- 1,600 a year, 25 in each of a robot's four wheels.
- The part carries the rubber tyre of one small roller on the wheel's rim, so that the wheel can also slide sideways.
- Tyre: a standard O-ring, 6 mm inside, 2 mm cord. Mounted, it should measure about 10 mm across and not creep.
- Pin: steel, 2 mm across and 5 mm long, centred in the roller. Its ends lie in plain open-ended grooves, which let it turn but do not hold it lengthways.
- The roller sits in a slot 2.8 mm wide with flat acetal walls.
- Loads: 12 N across the pin, and up to 16 N along it when the wheel drives. Up to about 9,000 rpm, dry, on carpet.

Nothing but this part can keep the pin from walking, so the pin is pressed in and turns with the roller. The bore is 1.95 mm for the 2 mm pin.

The slot's walls then hold the roller, and they take the 16 N of drive thrust on its end faces. At 2.6 mm wide the core has 0.1 mm of play on each side. Acetal would grip the pin without cracking, but the walls are acetal too, and acetal wears fast when it runs dry against itself. So the core must be made of nylon (PA66) instead, which runs well dry on acetal and takes the same press fit. The sizes stay: damp air swells the nylon's width by only about 0.02 mm.

The tyre's seat is a round groove that fits the 2 mm cord. Its floor is 6.2 mm across, which stretches the O-ring by 3% so that it grips. The outside is 7.2 mm, so the groove is 0.5 mm deep. That holds the cord sideways and leaves most of it standing out as tread.

Every surface is round about one axis, so the core is turned complete from bar and parted off, with no mould to pay for.

The part in build123d (millimetres):

```python
"""Roller core."""

from build123d import *

ROLLER_D = 10
TYRE_CORD = 2
CORE_D = 7.2
CORE_W = 2.6
TYRE_SEAT = ROLLER_D - 2 * TYRE_CORD + 0.2  # stretches the O-ring 6 x 2 by 3%
PIN_D = 2
CORE_BORE = PIN_D - 0.05  # the pin is pressed in and turns with its roller, which the slot keeps in place

with BuildPart() as core:
    Cylinder(CORE_D / 2, CORE_W)
    Torus((TYRE_SEAT + TYRE_CORD) / 2, TYRE_CORD / 2, mode=Mode.SUBTRACT)
    Hole(CORE_BORE / 2)

result = core.part
```
